In two opposite corners of a driverless carrier a safety laser scanner stands ahead of the frame, and this piece carries it. With the middle of the scanner's base as datum, its four M3 threads lie at ±16 mm both ways; the frame beam's top is 95 mm lower, begins 27 mm inward along the vehicle, and has two M5 threads 56 mm inward, at 3 and 19 mm towards the vehicle's flank. The scanner is 62 mm across and weighs 0.4 kg, the body's corner cover curves round it with a 96.5 mm inside radius about a point 42 mm inward both ways, the carrier brakes at up to 1.4 m/s² laden and about 2.4 m/s² empty, where its tyres' grip sets the limit, and 80 are needed a year.

The scanner has to stand 95 mm above the beam and beyond its end, which calls for a step shape: foot, upright web and seat. Two bends in 3 mm S235 make it from one laser-cut blank, 52 mm wide, with no weld to pull the seat out of level.

Stiffness matters more than strength, since a nodding scanner sees the floor. The 4 N weight stands about 33 mm ahead of the web and tilts its top by roughly 0.03°, and braking the empty carrier adds about 1 N.

The web rises 35 mm inward of the scanner's axis, over the beam. The seat runs only 22 mm outward, though the scanner's base reaches 31. A full-length seat would strike the curved cover with its corner, and this one clears it by 3 mm while still holding all four screws.

The foot's two holes are 5.5 mm for M5. The blank is tumbled and the bracket zinc plated.

The model, in FreeCAD:

```python
"""Scanner bracket. The origin is the middle of the scanner's seat."""

import math
import FreeCAD as App
import Part
from FreeCAD import Vector

SKIRT_Z = 327
VISOR_T = 2
SCANNER_H = 78
VISOR_GAP = 12  # air between the scanner's top and the visor over it: twice what the visor sinks with the carrier's rated load on its four corners
SCANNER_Z = SKIRT_Z - VISOR_T - VISOR_GAP - SCANNER_H
SCANNER_HOLES = [(u, v) for u in (-16, 16) for v in (-16, 16)]
BASE_Z = 50
BEAM_H = 90
BEAM_Z = BASE_Z + BEAM_H
SCANNER_BRACKET_W, SCANNER_FOOT, SCANNER_WEB, SCANNER_NOSE, BRACKET_T = 52, 70, 35, 22, 3
SCANNER_FEET = [(-19, 56), (-3, 56)]
CLEAR = {3: 3.4, 4: 4.5, 5: 5.5, 6: 6.6, 8: 9, 10: 11, 12: 13.5}  # ISO 273


def rounded(corners, x):
    """A closed outline through (y, z) or (y, z, radius), in the plane at x."""
    points, edges, ends = [Vector(x, c[0], c[1]) for c in corners], [], []
    for k, corner in enumerate(corners):
        here, radius = points[k], corner[2] if len(corner) > 2 else 0
        back = (points[k - 1] - here).normalize()
        on = (points[(k + 1) % len(points)] - here).normalize()
        half = back.getAngle(on) / 2
        run = radius / math.tan(half)
        middle = here + (back + on).normalize() * (radius / math.sin(half) - radius)
        ends.append((here + back * run, middle, here + on * run, radius))
    for (start, middle, end, radius), following in zip(ends, ends[1:] + ends[:1]):
        if radius:
            edges.append(Part.Arc(start, middle, end).toShape())
        edges.append(Part.LineSegment(end, following[0]).toShape())
    return Part.Face(Part.Wire(edges))


def bore(shape, d, z0, z1, at):
    return shape.cut([Part.makeCylinder(d / 2, z1 - z0, Vector(x, y, z0)) for x, y in at])


foot = BEAM_Z - SCANNER_Z + BRACKET_T
inside, outside = BRACKET_T, 2 * BRACKET_T
section = rounded([
    (SCANNER_FOOT, foot),
    (SCANNER_WEB, foot, inside),
    (SCANNER_WEB, 0, outside),
    (-SCANNER_NOSE, 0),
    (-SCANNER_NOSE, -BRACKET_T),
    (SCANNER_WEB - BRACKET_T, -BRACKET_T, inside),
    (SCANNER_WEB - BRACKET_T, foot - BRACKET_T, outside),
    (SCANNER_FOOT, foot - BRACKET_T),
], -SCANNER_BRACKET_W / 2)
bracket = section.extrude(Vector(SCANNER_BRACKET_W, 0, 0))
bracket = bore(bracket, CLEAR[3], -BRACKET_T, 0, SCANNER_HOLES)
bracket = bore(bracket, CLEAR[5], foot - BRACKET_T, foot, SCANNER_FEET)

result = bracket
Part.show(result)
```
